An outlet on busbar trunking has to be closed to IP55 in two places, and one part should serve both: twelve on each length, 240,000 a year. Behind the outlet, its body stands 2 mm off a flat steel face round a window of 47 × 65 mm; in front, its shut lid stands 2 mm off a ledge round a raised plate of 49.6 × 65.6 mm, and the lid's flat face measures 56.9 × 72.9 mm, all on one centre. The lid is held by a small plastic latch that a thumb must free, so the seal may push it with no more than 14 N, and it has to stay in place while the lid is open.

The latch limits the push, so the seal must be soft before anything else. Solid rubber squeezed this far would push much too hard. I use closed-cell EPDM foam of a grade that 15 kPa squeezes by a quarter, die-cut from sheet with adhesive on one face, which keeps it in place when the lid opens.

The ring is 3 mm wide and covers about 720 mm², so at a quarter's squeeze it pushes with 720 × 0.015 = 11 N, and with about 13 N at the 31% that the lid reaches at its hinges. Free thickness is 3 mm; the 2 mm gaps take a third of that, which leaves something in hand where the lid bows.

One size suits both places. The opening of 50.4 × 66.4 mm clears the raised plate by 0.4 mm all round and lies outside the window. The outside, 56.4 × 72.4 mm, stays under the lid's face.

CAD program (build123d, mm):

```python
"""Outlet seal."""

from build123d import *

PLAY = 0.2
POCKET_L, POCKET_W, POCKET_R = 50, 66, 1.5
FOAM_T = 3
SEAL_W = 3
SEAL_HOLE_L, SEAL_HOLE_W = POCKET_L + 2 * PLAY, POCKET_W + 2 * PLAY

with BuildPart() as seal:
    with BuildSketch():
        RectangleRounded(SEAL_HOLE_L + 2 * SEAL_W, SEAL_HOLE_W + 2 * SEAL_W, POCKET_R + SEAL_W)
        RectangleRounded(SEAL_HOLE_L, SEAL_HOLE_W, POCKET_R, mode=Mode.SUBTRACT)
    extrude(amount=FOAM_T)

result = seal.part
```
